In a toy servo, this gear takes the motor's speed down for the first time and passes it on. It runs greased on a fixed steel pin of 1.5 mm. Heights count from the deck in which the pin stands. The motor's brass pinion has 9 teeth of module 0.25, shifted +0.4, from -0.3 to 1.25 mm, with its axis 6.835 mm away. The driven wheel has 36 teeth of module 0.3, shifted -0.4, from 1.4 to 3.3 mm, with its axis 7.31 mm away. Both distances are 0.04 mm short, as gears float apart under load. Another gear turns on the same pin from 3.55 mm up. The motor gives 3.2 mN m at stall and 17,500 rpm when free; 210,000 gears are needed a year.

The two centre distances settle the teeth: 46 of module 0.25 for the wheel and 13 of module 0.3 for the pinion, each shifted to suit its mate.

At stall the motor's pinion pushes with 3.2 / 1.125 = 2.8 N, about 34 MPa at the root of a 1.1 mm wide tooth with a form factor of 0.3. The small pinion passes on 7.7 N over 1.9 mm, about 45 MPa. Acetal bears that, runs quietly at this speed and slides well on steel, so I mould wheel and pinion in one piece.

The gear stands from 0.15 to 3.45 mm, which leaves 0.15 mm over the deck and 0.1 mm under the next gear. Its bore is 1.58 mm. The gate's scar could rub on the deck, so it lies in a sink 0.3 mm deep in the wheel's underside.

The model, in CadQuery:

```python
"""First gear. Its pin is the z axis, and the deck lies at z = 5.1."""

import math
import cadquery as cq

GEAR_PIN = 1.5
GEAR_BORE = GEAR_PIN + 0.08
GATE_AT, GATE_SINK = 3.4, (2.4, 0.3)  # under each compound gear
STAGES = [(0.25, 9, 46), (0.3, 13, 36), (0.3, 11, 38), (0.4, 10, 35)]  # module, pinion, wheel; 171:1, greased
SHIFT, BACKLASH, PRESSURE_ANGLE = 0.4, 0.03, 20
GEAR_LEVELS = [(5.25, 6.35, 8.55), (6.5, 8.4, 10.3), (8.65, 10.15, 12.6)]  # underside, top of wheel, top of pinion


def gear_outline(plane, module, teeth, shift):
    """Involute teeth, the first on the x axis."""
    angle = math.radians(PRESSURE_ANGLE)
    pitch = module * teeth / 2
    base, root, tip = pitch * math.cos(angle), pitch - module * (1.25 - shift), pitch + module * (1 + shift)
    start = max(base, root)
    middle = (start + tip) / 2

    def flank(r, side, tooth):
        roll = math.acos(min(1, base / r))
        half = (math.pi / 2 + 2 * shift * math.tan(angle) - BACKLASH / module) / teeth + math.tan(angle) - angle - math.tan(roll) + roll
        return polar(r, tooth + side * half * teeth / math.tau)

    def polar(r, tooth):
        return r * math.cos(tooth * math.tau / teeth), r * math.sin(tooth * math.tau / teeth)

    outline = plane.moveTo(*flank(root, -1, 0))
    for k in range(teeth):
        if root < base:
            outline = outline.lineTo(*flank(base, -1, k))
        outline = (
            outline.threePointArc(flank(middle, -1, k), flank(tip, -1, k))
            .threePointArc(polar(tip, k), flank(tip, 1, k))
            .threePointArc(flank(middle, 1, k), flank(start, 1, k))
        )
        if root < base:
            outline = outline.lineTo(*flank(root, 1, k))
        outline = outline.threePointArc(polar(root, k + 0.5), flank(root, -1, k + 1))
    return outline.close()


def toothed(stage, wheel, z0, z1):
    """The wheel or the pinion of a stage, between two heights."""
    module, *teeth = STAGES[stage]
    plane = cq.Workplane("XY", origin=(0, 0, z0))
    return gear_outline(plane, module, teeth[wheel], -SHIFT if wheel else SHIFT).extrude(z1 - z0)


stage = 0

under, between, top = GEAR_LEVELS[stage]
gate_diameter, gate_depth = GATE_SINK
gate = cq.Workplane("XY", origin=(GATE_AT, 0, under)).circle(gate_diameter / 2).extrude(gate_depth, taper=10)

result = (
    toothed(stage, True, under, between)
    .union(toothed(stage + 1, False, between, top))
    .faces(">Z")
    .workplane(origin=(0, 0, 0))
    .hole(GEAR_BORE)
    .cut(gate)  # the gate's scar lies sunk, clear of the deck beneath
)
```
